- Transmits the tail servo's movement along a model helicopter's boom to the tail rotor's pitch lever.
- Both ends screw into nylon ball links with M1.6 threads. The balls' centres are 247.9 mm apart. At each end the rod stops 7 mm short of the ball's centre, and the link grips 4.5 mm of it.
- Two fixed guides, with slots 3.4 mm wide, support it 83 and 181 mm from the front ball. Along the slots it has about 1.5 mm of play before it bears.
- Force: the servo stalls at 0.12 N m on a 12.5 mm arm, which is 9.6 N in push or pull.
- The length must be adjustable by hand.
- Weight this far behind the mast upsets the balance, so keep it light.
- 1,000 a year.

Push decides the thickness. Across the slots, the longest free span is 98 mm, between the guides. A 1.4 mm steel wire buckles there at π² x 193,000 x 0.189 / 98² = 37 N, nearly four times the servo's 9.6 N. A 1 mm wire would buckle at just under 10 N, with no margin. Without the guides even the 1.4 mm wire would give way at about 6 N. Along the slots it does bow at that push, by about 2 mm, until a slot's end supports it.

The same diameter is also a suitable blank for rolling M1.6, so the wire needs no turning first. It is stainless 304, cut to 233.9 mm, which is the distance between the balls less 7 mm at each end.

Each end has 6 mm of thread. The link takes 4.5 mm, and the rest is there for adjustment. The rod weighs 2.8 g.

The part in CadQuery (millimetres):

```python
"""Pushrod."""

import cadquery as cq

BOOM_Z = 97
BALL_REACH = 2.8
ROD_IN = 7
ROD_D = 1.4
ROD_THREAD = 6
TAIL_SERVO = (21.4, 10.4, 29.8, 26, 2, 6, 14, 5.2, 3)
HORN_TOP = 4.2
TAIL_HORN_R = 12.5
TAIL_HORN_T = 2.2
TAIL_SERVO_X = 86.2
TAIL_SERVO_Z = 76.5
SLIT = 1
TAIL_X = 350
SLIDER_Y = 16
SLIDER_BALL = 9.5
CRANK_SHORT = 16
CRANK_LONG = 25.5
CRANK_T = 2
X, Y, Z = cq.Vector(1, 0, 0), cq.Vector(0, 1, 0), cq.Vector(0, 0, 1)

TAIL_COLLAR_TOP = TAIL_SERVO[5] + TAIL_SERVO[8]
TAIL_EAR_T = TAIL_SERVO[4]
TAIL_AT = cq.Vector(TAIL_X, 0, BOOM_Z)
TAIL_SERVO_AT = cq.Vector(TAIL_SERVO_X, TAIL_EAR_T - SLIT / 2, TAIL_SERVO_Z)
TAIL_HORN_BALL = TAIL_SERVO_AT - Y * (TAIL_COLLAR_TOP + HORN_TOP - TAIL_HORN_T - BALL_REACH) + Z * TAIL_HORN_R
SLIDER_BALL_AT = TAIL_AT + cq.Vector(0, SLIDER_Y, -SLIDER_BALL)
CRANK_AT = SLIDER_BALL_AT - X * CRANK_SHORT
CRANK_BALL = CRANK_AT - Y * CRANK_LONG - Z * (CRANK_T / 2 + BALL_REACH)
PUSHROD_L = round((CRANK_BALL - TAIL_HORN_BALL).Length - 2 * ROD_IN, 1)
length = PUSHROD_L
wire = ROD_D
thread = 1.6
run = ROD_THREAD

rod = cq.Workplane("XY").circle(wire / 2).extrude(length)
for z in (0, length - run):
    rod = rod.union(cq.Workplane("XY", origin=(0, 0, z)).circle(thread / 2).extrude(run))

result = rod
```
